- Needed: a conductive floor under a buoy's radio board. It also ties the board's four pillars together, so that a flexing plastic deck does not bend the board.
- Datum: deck surface, at the board's centre.
- Board: 90 x 120 mm, on metal pillars 20 mm high at x ±37, y ±54.
- Screws: M3 from below the deck, standing 4.5 mm out of it; each needs at least 2.5 mm in its pillar.
- Load: 0.1 kg at 45 m/s², 4.5 N.
- Room: 100 x 136 mm, and 18 mm high so that air and fingers reach under the board.
- Damp air; 200 a year, no tooling.

The screws leave little to spend on thickness: 4.5 mm less 2.5 in the pillar allows 2 mm. I take 1.5 mm aluminium 5052-H32, which leaves 3 mm of thread in use. It is laser-cut and bent on standard tools.

A flat sheet that thin would follow the deck. Four walls, bent up to 12 mm, stiffen it both ways without a thicker sheet. They end 9.5 mm under the board, clear of its solder joints.

The floor is 92 x 128 mm, just larger than the board, so nearly the whole board has metal below it. Each wall stops 4.5 mm short of the corners. The bends then run out freely, and no corner needs welding. The four holes are 3.4 mm, and the pillars clamp the tray to the deck with the same screws that hold them. The metal stays bare, so the pillars make contact.

The part in OpenSCAD (millimetres):

```openscad
// Radio tray.

$fn = 96;

M3_CLEAR = 3.4;
TRAY = [92, 128];
TRAY_H = 12;
TRAY_T = 1.5;
TRAY_R = 1.5;
TRAY_RELIEF = 4.5;
CARRIER_HOLES = [for (x = [-37, 37], y = [-54, 54]) [x, y]];
eps = 0.01;

module rounded_rectangle(width, height, radius) {
    offset(r = radius)
        square([width - 2 * radius, height - 2 * radius], center = true);
}

// The section of a bent U, standing on y = 0.
module channel(width, height, thickness, radius) {
    intersection() {
        translate([0, height])
            difference() {
                rounded_rectangle(width, 2 * height, radius + thickness);
                rounded_rectangle(width - 2 * thickness, 2 * (height - thickness), radius);
            }
        translate([-width / 2, 0])
            square([width, height]);
    }
}

difference() {
    union() {
        rotate([90, 0, 0])
            linear_extrude(height = TRAY[1] - 2 * TRAY_RELIEF, center = true)
                channel(TRAY[0], TRAY_H, TRAY_T, TRAY_R);
        rotate([90, 0, 90])
            linear_extrude(height = TRAY[0] - 2 * TRAY_RELIEF, center = true)
                channel(TRAY[1], TRAY_H, TRAY_T, TRAY_R);
    }
    for (p = CARRIER_HOLES)
        translate([p[0], p[1], -eps])
            cylinder(h = TRAY_T + 2 * eps, r = M3_CLEAR / 2);
}
```
